At the tail of a motor shaft, the rotor of an angle sensor has to sit a fixed distance behind a brake hub. This part keeps that distance. An end screw pulls sensor rotor, this part and hub together with about 1.9 kN.

Measured from the hub's rear face, the sensor rotor's front face lies 3.58 mm further back. The shaft between them is 7.98 mm across. The rotor's contact face is 13 mm across with an 8 mm bore, and the hub's is larger. Everything turns at up to 5,000 r/min, inside a fixed 16 mm hole.

The place is open to the air inside a robot's arm, and warm. One per motor, 5,000 a year.

It is a plain ring in compression, turned from 303 stainless bar. Stainless needs no coating, which would add to the length, and it doesn't rust in the open rear end.

Both ends are faced, because the 3.58 mm length decides where the sensor rotor sits.

The bore is 8.1 mm, so it slides over the shaft with 0.12 mm of play; nothing depends on its centring. The outside is 11 mm. That stays within the sensor rotor's 13 mm face and leaves 2.5 mm to the fixed hole all round. With edges broken by 0.3 mm, each end face has 25 mm², so 1.9 kN presses it with about 75 MPa.

The part in CadQuery (millimetres):

```python
"""Shaft sleeve."""

import cadquery as cq

FRONT_L, MIDDLE_L, REAR_L, PLATE_L = 35, 53, 41, 9
LEAD_IN = 0.3
MIDDLE_AT = -FRONT_L
REAR_AT = MIDDLE_AT - MIDDLE_L
PLATE_AT = REAR_AT - REAR_L
BACK_AT = PLATE_AT - PLATE_L
BRAKE_AT = REAR_AT - 17.5
BRAKE_L = 17
AIR_GAP = 0.12
ARMATURE_T = 3.2
HUB_L = 6.5
HUB_BORE = 8
HUB_CLEAR = 0.6
POLE_AT = BRAKE_AT - BRAKE_L
ARMATURE_AT = POLE_AT - AIR_GAP
DISC_AT = ARMATURE_AT - ARMATURE_T
HUB_AT = DISC_AT - HUB_CLEAR
RESOLVER_SEAT = 1.5  # how far the sensor's front face lies inside the motor's back face
SLEEVE_D = 11
RESOLVER_AT = BACK_AT + RESOLVER_SEAT


def bush(bore, outside, length, edge=LEAD_IN):
    """Plain ring from z = 0 back to -length."""
    return (
        cq.Workplane("XY")
        .circle(outside / 2)
        .circle(bore / 2)
        .extrude(-length)
        .faces("|Z")
        .edges()
        .chamfer(edge)
    )


SLEEVE_L = HUB_AT - HUB_L - RESOLVER_AT

result = bush(HUB_BORE + 0.1, SLEEVE_D, SLEEVE_L)
```
